Temperature probes in a generator's bearing send thin cables, 3.7 mm across, up through moving oil and out by glands in the bath's wall, 67 and 101 above the oil level. This piece holds two of them steady with cable ties where they leave the oil; it stands on the steel wall, whose inside is at radius 527 from the shaft's axis, and must keep clear of radius 470, because bearing parts are lowered there, and of a ledge 47 below the oil level. The oil reaches 55 °C and nothing may come loose in it; two to a machine make 100 a year.

Nothing may drop into the bearing, so I avoid screws and weld a single bent rod to the wall. S235 rod of 8 is stiff enough to tie to and thick enough for a fillet right round each foot.

The rod is bent into a U with two legs 32 long and 70 apart. Mounted upright, its bar stands at radius 495, so its inner side at 491 is 21 clear of the room in which parts are lowered. Behind the bar 28 remains for a hand-fed cable tie.

The 70 span lets the bar start in the oil and end above it, so the cables are tied just where they come out, one on each side. Both bends have a centreline radius of 12, one and a half rod diameters.

The model, in OpenSCAD:

```openscad
// Lead bridge, drawn lying flat: x runs outward to the wall, and y is up once it is mounted.
// The origin is the middle of the bar, at radius 495 and 5 above the oil level.

$fn = 96;

eps = 0.01;

WELD_GAP = 0.05;
DRUM_R = 542;
DRUM_T = 15;
BATH_R = DRUM_R - DRUM_T;
BRIDGE_R = 495;
BRIDGE_D = 8;
BRIDGE_W = 70;
BRIDGE_BEND = 12;
BRIDGE_LEG = BATH_R - WELD_GAP - BRIDGE_R;

half = BRIDGE_W / 2;

// One bend and the leg that runs outward from it.
module bent_leg() {
    translate([BRIDGE_BEND, half - BRIDGE_BEND, 0])
        rotate([0, 0, 90])
            rotate_extrude(angle = 90)
                translate([BRIDGE_BEND, 0])
                    circle(d = BRIDGE_D);

    translate([BRIDGE_BEND - eps, half, 0])
        rotate([0, 90, 0])
            cylinder(d = BRIDGE_D, h = BRIDGE_LEG - BRIDGE_BEND + eps);
}

module bridge() {
    union() {
        // Straight rod between the bends
        rotate([90, 0, 0])
            cylinder(d = BRIDGE_D, h = BRIDGE_W - 2 * BRIDGE_BEND + 2 * eps, center = true);

        bent_leg();
        mirror([0, 1, 0]) bent_leg();
    }
}

bridge();
```
